When a patient can't lift the toes, two sprung straps hold up the forefoot. They hang from a crossbar in front of the shin. This part joins the crossbar to a flat arm on the leg brace, and must come off by hand with bar and straps.

Datum: the rear 6.2 mm hole in the arm; forward and up are positive.
- A second 6.2 mm hole lies 42 mm forward. A hand knob's M6 thread passes through it and stands 8 mm beyond the arm.
- The arm is 26 mm high and ends 72 mm forward.
- Crossbar, 14 mm thick with an M6 thread in its end: axis 102 mm forward and 36 mm up, square to the arm. Its screw is put in from the arm's side.
- Straps pull down with 60 N in all, 100 mm out along the bar.
- 200 a year, one for each leg.

A single knob would let the part swing, so it gets a pin as well. A 6 mm dowel, pressed into a reamed hole, drops into the arm's rear hole and stops the turning, while the knob screws into a tapped M6 hole. Undo one knob and everything comes away.

The shape is an upturned crank, laser-cut from 7.94 mm 6061, drilled in a jig and anodised. That thickness takes the whole 8 mm of the knob's thread. The straight part is 26 mm high like the arm, so the two bear on each other over their full height. Beyond the arm's end it turns up to the bar, where the screw's head has free space beside the arm.

The straps twist the plate with 60 × 0.1 = 6 N·m, about 14 MPa of shear. Whether a hand-tight knob stays tight is to be tested.

The model, in FreeCAD:

```python
"""Lifter crank. It comes off the arm, with bar and straps, when the knob is undone.
The origin is on the knee's axis, in the middle of the plate's thickness. Forward is -y and up is +z; the arm's rear hole is at y = -44, z = -106."""

import FreeCAD as App
import Part
from FreeCAD import Vector
from math import sin, tan

PLATE8 = 7.94
CLEAR = {3: 3.4, 4: 4.5, 5: 5.5, 6: 6.6, 8: 9, 10: 11, 12: 13.5, 16: 17.5}
TIGHT = 0.03
LIFTER_Z = -106
LIFTER_BAR = (-146, -70)
LIFTER_KNOB, LIFTER_DOWEL = (-86, LIFTER_Z), (-44, LIFTER_Z)


def outline(level, *corners):
    """A face across x, at x = level, through corners (y, z) or (y, z, radius)."""
    points, runs = [Vector(level, c[0], c[1]) for c in corners], []
    for k, corner in enumerate(corners):
        here = points[k]
        if len(corner) < 3 or not corner[2]:
            runs.append([here])
            continue
        back = (points[k - 1] - here).normalize()
        on = (points[(k + 1) % len(points)] - here).normalize()
        half = back.getAngle(on) / 2
        leg = corner[2] / tan(half)
        middle = (back + on).normalize() * (corner[2] * (1 / sin(half) - 1))
        runs.append([here + back * leg, here + middle, here + on * leg])
    edges = []
    for run, following in zip(runs, runs[1:] + runs[:1]):
        if len(run) == 3:
            edges.append(Part.Arc(*run).toShape())
        if (run[-1] - following[0]).Length > 1e-5:
            edges.append(Part.LineSegment(run[-1], following[0]).toShape())
    return Part.Face(Part.Wire(edges))


(y, z), root = LIFTER_BAR, LIFTER_DOWEL[0] + 14
piece = outline(
    -PLATE8 / 2,
    (root, LIFTER_Z - 13, 4),
    (root, LIFTER_Z + 13, 4),
    (y + 17, LIFTER_Z + 13, 6),
    (y + 9, z + 12, 10),
    (y - 15, z + 12, 10),
    (y - 4, LIFTER_Z - 13, 26),
).extrude(Vector(PLATE8, 0, 0))
for spot, d in ((LIFTER_BAR, CLEAR[6]), (LIFTER_KNOB, 6), (LIFTER_DOWEL, 6 - TIGHT)):
    piece = piece.cut(Part.makeCylinder(d / 2, 10, Vector(-5, *spot), Vector(1, 0, 0)))

result = piece
Part.show(result)
```
